Please design the outlet cover for a small carbon cartridge used under water in aquariums. It keeps the grains in and lets water and air out.

The cartridge's shell is clear polystyrene with a wall of 1.2 mm. Put the datum at the centre of its open end, x pointing out. The end is 33.3 x 21.8 mm outside and 30.9 x 19.4 mm inside, with corner radii of 2.6 mm outside and 1.4 mm inside, and its face leans 14°, top forward. Carbon fills the shell to 1.5 mm short of this face, in grains of 3 to 5 mm. Nothing limits the space outside.

The cover goes on after filling and never comes off; the whole cartridge is thrown away after 2 to 4 weeks. Flow is 60 L/h of water, plus 1 to 2 L/min of air. We need 120,000 a year, at the lowest cost a piece.

Closing the shell for good, quickly and without glue near the fish, suggests an ultrasonic weld, so the grille is also polystyrene. A ridge 0.3 mm high and 0.6 mm wide runs round its inner face, over the middle of the shell's wall, and melts into it.

A lip 30.6 x 19.1 mm and 1.5 mm deep enters the shell and centres the grille before welding. It ends where the carbon begins.

Nine upright gaps let the flow out. They are 2 mm wide at most, so 3 mm grains stay in, and 16.7 mm high. Together they open about 280 mm², and 60 L/h of water passes at 6 cm/s. The bars between them are at least 1.3 mm wide, so they fill well.

The plate is 3 mm thick and leans with the shell's face. It is moulded along the flow, with blades on the core for the gaps.

The part in OpenSCAD (millimetres):

```openscad
// Cartridge grille.

$fn = 96;

SEAT_DRAFT = 0.6;
CORE_DRAFT = 0.5;
MOUTH_R = 2.5;
SLANT = 14;
BODY_L = 14;
BODY_W = 33;
BODY_H = 21.5;
GRILLE_T = 3;
GAP_W = 2;  // the gaps hold 3 mm grains
GAP_PITCH = 3.3;
OUTLET_GAPS = 9;
SHELL_WALL = 1.2;
GRILLE_LIP = 1.5;
// energy director for the grille's weld
RIDGE_W = 0.6;
RIDGE_H = 0.3;
RIDGE_FLANK = 35;
eps = 0.01;

// What a drafted wall gains over a length.
function lean(length, angle = SEAT_DRAFT) = length * tan(angle);

rim = 2 * lean(BODY_L);
lip = 2 * SHELL_WALL;

// Stands its children on a plane across the x axis that leans like the shell's open end.
module slanted(x) {
    translate([x, 0, 0]) rotate([0, SLANT, 0]) rotate([90, 0, 90]) children();
}

// A drafted block with round corners; width, height and radius hold at z = 0.
module rounded(width, height, radius, bottom, top, taper) {
    hull()
        for (x = [-1, 1], y = [-1, 1])
            translate([x * (width / 2 - radius), y * (height / 2 - radius), bottom])
                cylinder(
                    h = top - bottom,
                    r1 = radius - lean(bottom, taper),
                    r2 = radius - lean(top, taper)
                );
}

// A flaring box along x between two slanted faces; width, height and radii hold at its start.
module duct(width, height, radius, start, end, flare = SEAT_DRAFT) {
    run = height / 2;
    intersection() {
        translate([start, 0, 0]) rotate([90, 0, 90])
            rounded(width, height, radius, -run, end - start + run, -flare);
        slanted(start)
            linear_extrude((end - start) * cos(SLANT))
                square([2 * width, 2 * height], center = true);
    }
}

// What one flank of the ridge encloses.
module ridge_block(grow, taper, over = 0) {
    slanted(0) mirror([0, 0, 1])
        rounded(
            BODY_W + rim - SHELL_WALL + grow,
            (BODY_H + rim - SHELL_WALL) / cos(SLANT) + grow,
            MOUTH_R + (grow - SHELL_WALL) / 2,
            -eps - over, RIDGE_H + over, taper
        );
}

// The ridge is drawn as moulded: it melts into the shell's rim
module ridge() {
    difference() {
        ridge_block(RIDGE_W, RIDGE_FLANK);
        ridge_block(-RIDGE_W, -RIDGE_FLANK, eps);
    }
}

module gaps() {
    length = 4 * GRILLE_T;
    height = BODY_H - 2 * lip;
    narrowing = 2 * lean(length, CORE_DRAFT);
    for (i = [0 : OUTLET_GAPS - 1])
        translate([-2 * GRILLE_T, (i - (OUTLET_GAPS - 1) / 2) * GAP_PITCH, 0])
            rotate([90, 0, 90])
                linear_extrude(length, scale = [1 - narrowing / GAP_W, 1 - narrowing / height])
                    square([GAP_W, height], center = true);
}

difference() {
    union() {
        duct(BODY_W + rim, BODY_H + rim, MOUTH_R, 0, GRILLE_T, -SEAT_DRAFT);
        duct(BODY_W - lip, BODY_H - lip, MOUTH_R - SHELL_WALL, -GRILLE_LIP, eps);
        ridge();
    }
    gaps();
}
```
